Each pole of a 600 V air circuit breaker draws its arc in a chute that vents upward, and this part closes the chute's sloping underside, so that hot gas can't reach the earthed steel crossbar or the operator in front. The chute's sides are 8 thick and 106 apart; measured from their lower front corner, their bottom edges fall toward the rear at 18.4 degrees for 114, the upright front board, 12 thick, takes up the first 12.6, and from 111 back the contact arm needs the space when it is thrown fully open. The crossbar's lugs then come within 2 of those edges, the gas may press with an estimated 2.8 bar, and 900 are needed a year.

The part has to insulate, stand arc gas and carry pressure across a gap of 106. I rout it from 12 mm glass-polyester board, which needs no tool at 900 a year, and paint it.

At 2.8 bar, a strip held at both sides sees 0.28 x 106² / 8 = 393 N mm per mm of width. Divided by 12² / 6 = 24, that is 16 MPa, which is low for this laminate. The thickness also leaves 4 mm of board on each side of an M4 thread in its edge.

Two such threads in each side edge, 18 deep, take screws through the chute's sides. Nothing then hangs below the board, where the lugs leave only 2 mm. The underside is 83.4 long: it starts at the front board and ends 15 short of the arm when that is thrown fully open. Gas can still come down through the opening that the arm needs, so the floor shields the lugs but doesn't seal them off; whether the arc strikes over to them there, only the breaking test can show.

The front board stands upright, so the floor's front end is bevelled by 18.4 degrees to lie flat on it. An end square to the slope would leave a slit 0.6 wide across the whole chute, and hot gas could blow out through it. The bevel is one saw cut with the blade tilted, and makes the upper face 87.4 long, 4 more than the underside. The floor is pushed up against the front board before its screws are tightened.

The part in build123d (millimetres):

```python
"""Chute floor. It shields the crossbar and the operator from the arc's gas.

It is drawn on end: z points forward along the slope, and y down through the board.
The origin is in the middle of the upper face's width, 3.35 behind its front edge. In the chute it lies 12 behind
the sides' lower front corner, measured along the slope, and 12 above their bottom edges.
"""

from build123d import *

SIDES = (-1, 1)
CHUTE_W = 122
CHUTE_SIDE_T = 8
CHUTE_END_T = 12
SIDE_SCREW_L = 25
CHUTE_INSIDE = CHUTE_W - 2 * CHUTE_SIDE_T
FLOOR_L = 84  # from the origin to the rear end
FLOOR_FRONT = (3.35, -0.65)  # where the upper face and the underside end, bevelled to lie flat on the upright front board
FLOOR_SCREWS = (-12, -70)
PITCH = {2: 0.4, 4: 0.7, 5: 0.8, 6: 1, 8: 1.25, 10: 1.5, 12: 1.75, 18: 1.5, 20: 1.5, 24: 1.5}
ON_BASE = (Align.CENTER, Align.CENTER, Align.MIN)


def facing(at, way):
    """A place whose z axis points that way."""
    way = Vector(way).normalized()
    across = Vector(0, 1, 0) if abs(way.X) > 0.9 else Vector(1, 0, 0)
    return Plane(at, x_dir=across - way * across.dot(way), z_dir=way).location


def drill(places, way, d, depth):
    with Locations(*[facing(at, way) for at in places]):
        Cylinder(d / 2, depth, align=ON_BASE, mode=Mode.SUBTRACT)


def tap(places, way, m, depth):
    """Blind threads, whose core hole runs three pitches deeper."""
    drill(places, way, m - PITCH[m], depth + 3 * PITCH[m])
    drill(places, way, m, depth)


height = FLOOR_L
screws = FLOOR_SCREWS

with BuildPart() as board:
    with BuildSketch(Plane.YZ):
        Polygon((0, -height), (CHUTE_END_T, -height), (CHUTE_END_T, FLOOR_FRONT[1]), (0, FLOOR_FRONT[0]), align=None)
    extrude(amount=CHUTE_INSIDE / 2, both=True)
    for s in SIDES:
        tap([(s * CHUTE_INSIDE / 2, CHUTE_END_T / 2, z) for z in screws], (-s, 0, 0), 4, SIDE_SCREW_L - CHUTE_SIDE_T + 1)

result = board.part
```
